In a drone's hub, this wall parts a battery bay, open to rain, from a dry room with live 66.6 V busbars. The floor and roof plates are 190 mm apart and 4 mm thick, and may be slotted. Measured outward from the hub's middle, live posts and copper end at 240 mm and spacers in the bay begin at 245 mm. The battery connector's foot, 90 mm wide and 12 mm high, passes under the wall at its middle. A soft strip 4 mm thick hangs under the roof, may be notched on the bay's side, and should be squeezed by about 1.2 mm. Slanting rubber corner seals begin, 244.5 mm out, at 112.5 mm either side of the middle. It carries no load, and 180 are needed a year.

Live posts stand close by, so the wall must insulate and must not feed a fire. I choose 3 mm polycarbonate of grade V0. In the 5 mm available, with its outer face at 244.5 mm, it clears the copper by 1.5 mm and the spacers by 0.5 mm.

It is flat, so it is cut by water jet. A laser would char polycarbonate this thick and leave soot on edges close to live copper. The jet rounds the inner corners by up to 0.5 mm, which the 0.4 mm of play beside tabs and foot takes.

The wall is 228 mm long, so that its outer edges press 1.5 mm into both corner seals, and 187.2 mm high, which presses the strip from 4 to 2.8 mm. Two 16 mm tabs, 58 mm either side of the middle, reach 3.5 mm into slots in both plates, the roof's through notches in the strip. These open to the bay, so that rain from the slots runs off there. The tabs hold the wall without screws and stay below the plates' outer faces.

A notch 90.8 mm wide and 12.8 mm high clears the connector's foot. Silicone along the floor fills what is left.

The model, in build123d:

```python
"""Bay wall. Parts a pack's bay from the busbars; the connector's foot passes under it.

Drawn lying flat: x runs along the wall, y up from midway between the plates,
and z outward from the inner face, which stands 241.5 from the hub's middle.
"""

from build123d import *

HUB_H, PLATE_T = 190, 4
TAB_PLAY = 0.4
BAY_WALL_T = 3
BAY_WALL_L = 228
BAY_TAB_AT = (-58, 58)
BAY_TAB_W = 16
BAY_SEAL_T = 4
BAY_SEAL_SQUEEZE = 1.2
PLUG_W = 90
PLUG_FOOT = 12

with BuildPart() as wall:
    with BuildSketch():
        with Locations((0, -HUB_H / 2)):
            Rectangle(BAY_WALL_L, HUB_H - BAY_SEAL_T + BAY_SEAL_SQUEEZE, align=(Align.CENTER, Align.MIN))
        with Locations(*[(s, 0) for s in BAY_TAB_AT]):
            Rectangle(BAY_TAB_W, HUB_H + 2 * PLATE_T - 1)
        with Locations((0, -HUB_H / 2)):
            Rectangle(PLUG_W + 2 * TAB_PLAY, 2 * (PLUG_FOOT + 2 * TAB_PLAY), mode=Mode.SUBTRACT)
    extrude(amount=BAY_WALL_T)

result = wall.part
```
